This right half of a palm-sized solar walking toy's body carries the drive and meets the left half at a seam; in mm, x runs to the tail and y up from the middle axle, with depth from the seam. Hexagon axles, 2 across flats, turn through it at x −17.5, 0 and 17.5, with legs from depth 11.8; a turning 2.4 shaft at (−8.75, 6) ends at 11.9, and fixed 1.5 shafts at (−16.3, 11.3) and (−24.6, 7.4) end at 6.6, the first under a gear whose back is at 3.25. A 6 × 12 motor lies on the seam at y 11.3 from x −6.9, the left half's 2 × 3 pins stand at (−34, 19), (−17.3, 25), (2.4, 5.3), (19.5, 8.5) and (8.75, −0.4), and a free 2.5 hinge pin at (−10.9, 27) reaches 9; children close 100,000 a year by thumb. The second fixed shaft carries a gear whose back is at 0.6, and a 6.6 × 5 ring with a 4.1 bore must stand at (8.75, 6) until the idler gear's shank is pushed into it, to depth 1.2; from then on the ring turns with the gear, its back at 2.9. The hinge pin belongs to the solar tray, which lifts by 122°; its barrel, 4.6 across, reaches 5.55 and bears a drum of radius 3.8, which rubs on a 4 × 1.6 leaf of the left half that reaches 5.4 into this one. An eye's cup pushes onto a 3.5 peg at (−28.8, 30.1), a block 6.7 long that holds the antennae lies across the seam at (−30.7, 32.6), and two 0.7 leads pass at (0, 16.6).

All the loads are small, but the shafts, gears and motor must stand in place while a child closes the body. Moulded ABS gives every seat in one piece, with 1.3 mm walls and 0.6° of draft on the posts.

The flank lies at 11.5, 0.3 clear of the legs, and the axles run in plain 2.5 holes 3 mm long. The 2.4 shaft gets a closed boss that starts at depth 3.8, so about 8 mm of guide holds it upright until the other half arrives. The fixed shafts stand in tapered holes that narrow to 1.5 at the floor, which takes only a light push. The first boss ends 0.05 behind the gear.

Two ribs cradle the motor and reach 1.2 past the seam. Their jaws are 5.91 apart, so they grip the 6 mm can before the body is shut. The pin sockets are 2.1, with three ribs that close them to 1.9 and crush under the thumb.

CAD program (CadQuery, mm):

```python
"""Right shell. It is drawn with depth from the seam along +Z and mirrored at the end, so the finished part's depth runs toward -Z."""

import math
from itertools import accumulate
import cadquery as cq

WALL = 1.3
DRAFT = 1
CORE_DRAFT = 0.6  # on ribs, posts and hubs
RIB = 1.0
LEAD_IN = 0.3
SLIP, PRESS = 0.1, 0.1  # a socket is SLIP larger than its pin, and PRESS smaller over its ribs, which a thumb's push crushes
CRUSH_W, CRUSH_L = 0.25, 2.4
END_PLAY = 0.15
FLANK = 11.5  # half the width
FLANK_EDGE = 0.5
FLANK_STEP = 0.4  # the flat flank stands proud of the rounded head
TRUNK = [(-31.5, 25.2, 2), (-31.5, 10.5, 35), (-25.2, -7.1, 13.5), (21.9, -4.2, 3.5), (26.8, 14.6, 4.2)]  # corners and their radii
HEAD = [  # a point of the outline at the seam, and where the surface from it runs out into the flank
    ((-6, 27), (-7, 18)), ((-13.5, 30.9), (-14, 20.8)), ((-21, 34.8), (-20.5, 22.2)), ((-28.3, 36.5), (-26, 22.9)),
    ((-34, 35.3), (-28.8, 22.7)), ((-38.1, 31.8), (-30, 21.8)), ((-40.3, 26.6), (-30.4, 20.3)), ((-40.9, 20.9), (-30.5, 18)),
    ((-40.2, 14.4), (-30.4, 14)), ((-38, 8.4), (-29.5, 8.8)), ((-34.2, 2.4), (-27.6, 3.4)), ((-29.6, -2.4), (-24.8, -1.2)),
    ((-24, -5.6), (-21, -4)), ((-18, -7.2), (-16.5, -5.2)), ((-10.6, -7.6), (-10.3, -5.3)), ((2, -6.8), (1.8, -4.5)),
    ((13, -5.9), (12.5, -3.8)), ((18.2, -5.1), (17.4, -3.1)), ((21.2, -3.3), (19.4, -1.8)),
]
HEAD_SWEEP, HEAD_FULLNESS = 80, 0.9  # degrees of a quarter oval from the seam to the flank; 1 would be an ellipse
NAPE = [(-10.9, 32.5), (-5.3, 18.1), (30, 11.5), (30, 36), (-10.9, 36)]  # the head ends here, behind the hinge
EYE_AT = (-28.8, 30.1)
EYE_FLOOR = 5.2
EYE_SOCKET_R = 10.3
EYE_PEG_D, EYE_PEG_L, EYE_PEG_CORE = 3.5, 3.2, 1.3
POSTS = [(-34, 19), (-17.3, 25), (2.4, 5.3), (19.5, 8.5), (8.75, -0.4)]  # pins and sockets that join the shells
SOCKET_POST_D = 3.8
PIN_D = 2.0
PIN_L = 3.0
HINGE_AT = (-10.9, 27)
BARREL_R = 2.3
BARREL_HALF = 5.55
LUG_END, LUG_EDGE, LUG_CORE_D = 11.1, 0.8, 2.3
HINGE_PIN_END = 9
HINGE_HOLE = 2.65
LEAF_W = 4
LEAF_T = 1.6
LEAF_AHEAD = 0.8
LEAF_DROP = 3.35
LEAF_ROOT = 8.1
LEAF_ROOM = 1.25
DRUM_R = 3.8
HINGE_GAP = 0.3
NOTCH_SLOPE = 20
LEAD_GRIP_AT, LEAD_GRIP_W, LEAD_GRIP_DEPTH = (0, 16.6), 1.3, 1.2  # a notched rib pinches both leads side by side
TRAY_SLOPE = 15
TRAY_LIFT = 122
BRIDGE_TOP = 1.6
CUP_CENTRE = 8.9
ANTENNA_AT, ANTENNA_LEAN = (-32.2, 36), 24
BLOCK_W = 4.5
BLOCK_T = 2.5
BLOCK_DEPTH = 2.5
AXLE_PITCH = 17.5
AXLE_HOLE = 2.5
AXLE_BOSS_D, AXLE_BOSS_END = 4.6, 8.5
GEAR_RISE = 6
SHANK_D = 4
SHANK_END = -1.2
IDLER_BEARING_END = 2.4
RING_D, RING_L = 6.6, 5
OUTPUT_AT, IDLER_AT = (-AXLE_PITCH / 2, GEAR_RISE), (AXLE_PITCH / 2, GEAR_RISE)
OUTPUT_SHAFT_L = 27
OUTPUT_SHAFT_END = 15.1
OUTPUT_GUIDE_END = 3.8
OUTPUT_CAP_D, OUTPUT_CAP_END = 5.1, 13.1
CENTRES = 9.2  # play moves them by 0.1 either way: the contact ratio stays over 1.1 and the tips clear by 0.04
FIRST_WAY, SECOND_WAY = 145, 205  # from the output to the first shaft, and on to the second
SHAFT_D = 1.5
SHAFT_START = -6.6
SHAFT_BOSS_D = 3.6
SHAFT_HOLE = 1.5
CROWN_BACK = -3.25
CROWN_ROOT = -2.25
CROWN_SEAT = 0.05
FIRST_WHEEL = -0.6
MOTOR_D = 6
MOTOR_L = 12
MOTOR_FACE = 9.4
SADDLES, SADDLE_T = (3.5, 10), 1.2  # behind the motor's face, in both shells
JAW_RISE = 1.2
MOTOR_PINCH = 0.09


def toward(point, distance, angle):
    return point[0] + distance * math.cos(math.radians(angle)), point[1] + distance * math.sin(math.radians(angle))


def slope(degrees):
    return math.tan(math.radians(degrees))


AXLES = [(-AXLE_PITCH, 0), (0, 0), (AXLE_PITCH, 0)]
FIRST_AT = toward(OUTPUT_AT, CENTRES, FIRST_WAY)
SECOND_AT = toward(FIRST_AT, CENTRES, SECOND_WAY)
MOTOR_AT = toward(FIRST_AT, MOTOR_FACE, 0)
LUG_START = BARREL_HALF + END_PLAY
HINGE_FLOOR = HINGE_PIN_END + LEAD_IN
LEAF_AT = (HINGE_AT[0] - LEAF_AHEAD, HINGE_AT[1] - LEAF_DROP - LEAF_T / 2)
DRUM_WALL_AT = (HINGE_AT[0] - DRUM_R - HINGE_GAP, LEAF_AT[1])
INNER_FLANK = FLANK - WALL
RING_END = IDLER_BEARING_END - 2 * END_PLAY


def rounded_outline(corners, grow=0):
    """A wire counterclockwise round these corners with their radii, moved out by grow."""
    stops = []
    for before, (x, y, radius), after in zip(corners[-1:] + corners, corners, corners[1:] + corners[:1]):
        arrival = math.degrees(math.atan2(y - before[1], x - before[0]))
        turn = (math.degrees(math.atan2(after[1] - y, after[0] - x)) - arrival) % 360
        out = arrival + turn / 2 - 90
        reach = 1 / math.cos(math.radians(turn / 2))
        if radius:
            centre = toward((x, y), -radius * reach, out)
            stops.append([toward(centre, radius + grow, out + side * turn / 2) for side in (-1, 0, 1)])
        else:
            stops.append([toward((x, y), grow * reach, out)])
    path = cq.Workplane("XY").moveTo(*stops[-1][-1])
    for first, *arc in stops:
        path = path.lineTo(*first)
        if arc:
            path = path.threePointArc(*arc)
    return path.close().val()


def crush_ribs(at, size, start, end):
    """Three ribs along Z that grip a round pin of this size."""
    pin = cq.Workplane("XY", origin=(*at, start)).circle((size - PRESS) / 2).extrude(end - start)
    return (
        cq.Workplane("XY", origin=(*at, start))
        .polarArray(size / 2, 0, 360, 3)
        .rect(2 * LEAD_IN, CRUSH_W)
        .extrude(end - start)
        .cut(pin)
    )


def post(at, diameter, end, root=FLANK - WALL / 2):
    """A drafted post that stands on the inside of the flank and ends at this distance from the seam."""
    root_radius = diameter / 2 + (root - end) * slope(CORE_DRAFT)
    return cq.Workplane(obj=cq.Solid.makeCone(diameter / 2, root_radius, root - end, cq.Vector(*at, end)))


def rib(at, length, width, end, root=FLANK - WALL / 2, turn=0):
    """A drafted rib that ends at this distance from the seam and widens toward its root."""
    spread = 2 * (root - end) * slope(CORE_DRAFT)
    return (
        cq.Workplane("XY")
        .rect(length, width)
        .workplane(offset=root - end)
        .rect(length + spread, width + spread)
        .loft(ruled=True)
        .rotate((0, 0, 0), (0, 0, 1), turn)
        .translate((*at, end))
    )


def bore(at, diameter, mouth, floor, taper=0):
    """A round hole along Z with a lead-in at its mouth. A deep one has this diameter at its floor and opens by taper."""
    depth = floor - mouth
    radius = diameter / 2 + abs(depth) * slope(taper)
    return (
        cq.Workplane("XZ", origin=(*at, mouth))
        .polyline([(0, 0), (radius + LEAD_IN, 0), (radius, math.copysign(LEAD_IN, depth)), (diameter / 2, depth), (0, depth)])
        .close()
        .revolve(360, (0, 0), (0, 1))
    )


def core_hole(at, diameter, mouth, floor):
    """A drafted hole that only takes the mass out of a post or shank."""
    depth = abs(floor - mouth)
    floor_radius = diameter / 2 - depth * slope(DRAFT)
    return cq.Workplane(
        obj=cq.Solid.makeCone(diameter / 2, floor_radius, depth, cq.Vector(*at, mouth), cq.Vector(0, 0, floor - mouth))
    )


def head_section(step, inset):
    """The head's outline, step degrees round from the seam, inset under the skin."""
    (cos, sin), (last_cos, last_sin) = toward((0, 0), 1, step), toward((0, 0), 1, HEAD_SWEEP)
    height = (FLANK - FLANK_STEP - inset) * (sin / last_sin) ** HEAD_FULLNESS
    share = (1 - cos ** HEAD_FULLNESS) / (1 - last_cos ** HEAD_FULLNESS)
    points = []
    for seam, flank in HEAD:
        way = (cq.Vector(*flank, 0) - cq.Vector(*seam, 0)).normalized()
        start, end = cq.Vector(*seam, 0) + way * inset, cq.Vector(*flank, 0) + way * (inset / 2)
        points.append(start + (end - start) * share + way * (height * slope(DRAFT)) + cq.Vector(0, 0, height))
    knots = [0, *accumulate(math.dist(a, b) for (a, _), (b, _) in zip(HEAD, HEAD[1:]))]
    return cq.Wire.assembleEdges([cq.Edge.makeSpline(points, parameters=knots), cq.Edge.makeLine(points[-1], points[0])])


def notch_outline(grow=0):
    """The notch between the lugs, in which the tray's barrel turns. The top of its front wall leans, as a flat stop for the tray's bridge."""
    radius, lean = BARREL_R + HINGE_GAP + grow, TRAY_LIFT - TRAY_SLOPE - 90
    rise = (radius - (BRIDGE_TOP + grow) / math.cos(math.radians(lean))) / slope(lean)
    front, low = toward(HINGE_AT, radius, 180), toward(HINGE_AT, radius, 270 - NOTCH_SLOPE)
    rear, knee = toward(low, 3 * BARREL_R, -NOTCH_SLOPE), toward(front, rise, 90)
    top = toward(knee, 2 * BARREL_R, 90 + lean)
    return (
        cq.Workplane("XY")
        .moveTo(*front)
        .threePointArc(toward(HINGE_AT, radius, 225 - NOTCH_SLOPE / 2), low)
        .lineTo(*rear)
        .lineTo(rear[0], top[1])
        .lineTo(*top)
        .lineTo(*knee)
        .close()
        .val()
    )


def drafted(outline, height, angle, start=0):
    """A prism on an outline in the XY plane, which narrows by angle on its way up. The outline is a function of its growth."""
    sections = [outline(-z * slope(angle)).translate(cq.Vector(0, 0, z)) for z in (start, height)]
    return cq.Workplane(obj=cq.Solid.makeLoft(sections, True))


def body_form(inset):
    """Half the body as one solid: its skin at inset 0, the room inside at inset WALL."""
    trunk = drafted(lambda grow: rounded_outline(TRUNK, grow - inset), FLANK - inset, DRAFT)
    if not inset:
        trunk = trunk.faces(">Z").edges().fillet(FLANK_EDGE)
    nape_corners = [(*corner, 0) for corner in NAPE]
    nape = drafted(lambda grow: rounded_outline(nape_corners, grow + inset), FLANK + 1, -DRAFT, -1)
    head = cq.Workplane(obj=cq.Solid.makeLoft([head_section(HEAD_SWEEP * k / 6, inset) for k in range(7)])).cut(nape)
    ball = (
        cq.Workplane("XY", origin=(*EYE_AT, EYE_FLOOR + CUP_CENTRE))
        .transformed(rotate=(0, 0, 90))
        .sphere(EYE_SOCKET_R + inset)
    )
    eye_socket = (
        cq.Workplane("XY", origin=(*EYE_AT, EYE_FLOOR - inset))
        .box(3 * EYE_SOCKET_R, 3 * EYE_SOCKET_R, 3 * EYE_SOCKET_R, centered=(True, True, False))
        .intersect(ball)
    )
    return trunk.union(head).cut(eye_socket)


def notch():
    return drafted(notch_outline, LUG_START, CORE_DRAFT)


def drum_room():
    """The opening under the barrel, in which the drum turns over the leaf."""
    front, top = DRUM_WALL_AT[0], HINGE_AT[1] + DRUM_R * math.sin(math.radians(TRAY_SLOPE)) + HINGE_GAP
    rear, bottom = LEAF_AT[0] + LEAF_W / 2 + LEAF_ROOM, LEAF_AT[1] - LEAF_T / 2 - LEAF_ROOM
    corners = [(front, top, 0), (front, bottom, 0), (rear, bottom, 0), (rear, top, 0)]
    return drafted(lambda grow: rounded_outline(corners, grow), LUG_START, CORE_DRAFT)


def leaf_pocket():
    """Frees the leaf down to its root; in the right shell it only cores out the wall."""
    x, y = LEAF_W / 2 + LEAF_ROOM, LEAF_T / 2 + LEAF_ROOM
    corners = [(LEAF_AT[0] + i * x, LEAF_AT[1] + j * y, RIB) for i, j in ((-1, -1), (1, -1), (1, 1), (-1, 1))]
    return drafted(lambda grow: rounded_outline(corners, grow), LEAF_ROOT, CORE_DRAFT)


def saddle(place, width, end):
    """A rib across the motor, this far behind its face."""
    return rib(toward(MOTOR_AT, place, 0), SADDLE_T, width, end)


def shell_half(post_d):
    """What both shells have, drawn as the left one."""
    pocket = (  # holds the antenna block; drawn with Y out along the wires
        cq.Workplane("XY", origin=(0, -RIB, 0))
        .box(BLOCK_W + 2 * SLIP + 2 * RIB, RIB + BLOCK_T + BLOCK_DEPTH, FLANK, centered=(True, False, False))
        .cut(cq.Workplane("XY").box(BLOCK_W + 2 * SLIP, BLOCK_T + 2 * SLIP, FLANK, centered=(True, False, False)))
        .cut(
            cq.Workplane("XY", origin=(0, BLOCK_T, 0))
            .box(BLOCK_W - 1.6, 2 * BLOCK_DEPTH, FLANK, centered=(True, False, False))
        )
        .translate((0, -BLOCK_DEPTH - BLOCK_T - SLIP, RIB))
        .rotate((0, 0, 0), (0, 0, 1), ANTENNA_LEAN)
        .translate((*ANTENNA_AT, 0))
    )
    room = (
        body_form(WALL)
        .cut(drafted(lambda grow: notch_outline(WALL + grow), FLANK, -CORE_DRAFT))
        .cut(pocket)
    )
    for at in POSTS:
        room = room.cut(post(at, post_d, 0))
    room = room.cut(rib(toward(LEAD_GRIP_AT, LEAD_GRIP_W / 2 + RIB - 1.5 * WALL, -90), RIB, 3 * WALL, 0, FLANK))
    # a web in front of the drum carries the tray's upper stop
    room = room.cut(rib((DRUM_WALL_AT[0] + WALL / 2, DRUM_WALL_AT[1] + FLANK / 2), 3 * WALL, FLANK, 0, FLANK))

    lug_length = LUG_END - LUG_START
    lug = (
        cq.Workplane(
            obj=cq.Solid.makeCone(BARREL_R, BARREL_R - lug_length * slope(DRAFT), lug_length, cq.Vector(*HINGE_AT, LUG_START))
        )
        .edges(">Z")
        .fillet(LUG_EDGE)
    )
    peg = (
        cq.Workplane("XY", origin=(*EYE_AT, EYE_FLOOR))
        .circle(EYE_PEG_D / 2)
        .extrude(EYE_PEG_L)
        .edges(">Z")
        .chamfer(LEAD_IN)
        .cut(core_hole(EYE_AT, EYE_PEG_CORE, EYE_FLOOR + EYE_PEG_L, EYE_FLOOR))
    )
    half = (
        body_form(0)
        .cut(room)
        .cut(notch())
        .cut(drum_room())
        .cut(leaf_pocket())
        .union(lug)
        .union(peg)
        .union(saddle(MOTOR_L + SADDLE_T / 2 + END_PLAY, MOTOR_D / 2, MOTOR_D / 3))
        .cut(bore(HINGE_AT, HINGE_HOLE, LUG_START, HINGE_FLOOR))
        .cut(core_hole(HINGE_AT, LUG_CORE_D, FLANK, HINGE_FLOOR))
    )
    for at in AXLES:
        half = half.union(post(at, AXLE_BOSS_D, AXLE_BOSS_END))
    for at in AXLES:
        half = half.cut(bore(at, AXLE_HOLE, FLANK, AXLE_BOSS_END))
    return half


boss_end, ring_seat, socket_floor = CROWN_SEAT - CROWN_BACK, RING_L - RING_END + END_PLAY, PIN_L + 2 * END_PLAY

# carries the gear on the second fixed shaft, clear of the gear on the first
rest_at = toward(SECOND_AT, SHAFT_D / 2 + LEAD_IN + RIB / 2, SECOND_WAY)
rest = rib(rest_at, RIB, 2 * RIB, END_PLAY - FIRST_WHEEL, turn=SECOND_WAY)

cap = (
    cq.Workplane(
        obj=cq.Solid.makeCone(OUTPUT_CAP_D / 2, OUTPUT_CAP_D / 2 - 0.05, OUTPUT_CAP_END - FLANK, cq.Vector(*OUTPUT_AT, FLANK))
    )
    .edges(">Z")
    .fillet(LEAD_IN)
)

spigot = (  # centres the idler's ring
    cq.Workplane("XY", origin=(*IDLER_AT, END_PLAY - SHANK_END))
    .circle((SHANK_D - 0.25) / 2)
    .extrude(ring_seat - END_PLAY + SHANK_END)
    .edges("<Z")
    .chamfer(LEAD_IN)
    .union(post(IDLER_AT, RING_D - 1, ring_seat))
    .cut(core_hole(IDLER_AT, PIN_D, 0, INNER_FLANK))
)

# grips the motor's can at both ends
grip, mouth = (MOTOR_D - MOTOR_PINCH) / 2, MOTOR_D / 2 + LEAD_IN
shoulder = math.sqrt((MOTOR_D / 2) ** 2 - grip ** 2)
neck = (mouth - grip) * slope(50) - JAW_RISE
can = (
    cq.Workplane("YZ", origin=(*MOTOR_AT, 0))
    .moveTo(-grip, shoulder)
    .lineTo(-grip, neck)
    .lineTo(-mouth, -JAW_RISE)
    .lineTo(-mouth, -MOTOR_D)
    .lineTo(mouth, -MOTOR_D)
    .lineTo(mouth, -JAW_RISE)
    .lineTo(grip, neck)
    .lineTo(grip, shoulder)
    .threePointArc((0, MOTOR_D / 2), (-grip, shoulder))
    .close()
    .extrude(MOTOR_L)
)

shell = shell_half(SOCKET_POST_D)
for place in SADDLES:
    shell = shell.union(saddle(place, MOTOR_D + 2 * WALL, -JAW_RISE).cut(can))
shell = shell.cut(cq.Workplane("XY", origin=(*LEAD_GRIP_AT, 0)).box(2 * RIB, LEAD_GRIP_W, 2 * LEAD_GRIP_DEPTH))
for at in POSTS:
    shell = (
        shell.cut(bore(at, PIN_D + SLIP, 0, socket_floor))
        .cut(core_hole(at, PIN_D - 2 * PRESS, socket_floor, AXLE_BOSS_END))
        .union(crush_ribs(at, PIN_D, socket_floor - CRUSH_L, socket_floor))
    )
shell = (
    shell.union(rest)
    .union(cap)
    .union(spigot)
    .union(saddle(-SADDLE_T / 2 - END_PLAY, MOTOR_D / 2, -CROWN_ROOT))
    .union(post(FIRST_AT, SHAFT_BOSS_D, boss_end))
    .union(post(SECOND_AT, SHAFT_BOSS_D, boss_end + LEAD_IN))
    .cut(bore(FIRST_AT, SHAFT_HOLE, boss_end, -SHAFT_START, CORE_DRAFT))
    .cut(bore(SECOND_AT, SHAFT_HOLE, boss_end + LEAD_IN, -SHAFT_START, CORE_DRAFT))
    .union(post(OUTPUT_AT, AXLE_BOSS_D, OUTPUT_GUIDE_END))
    .cut(bore(OUTPUT_AT, AXLE_HOLE, OUTPUT_GUIDE_END, OUTPUT_SHAFT_L - OUTPUT_SHAFT_END + END_PLAY))
)

result = shell.mirror("XY")
```
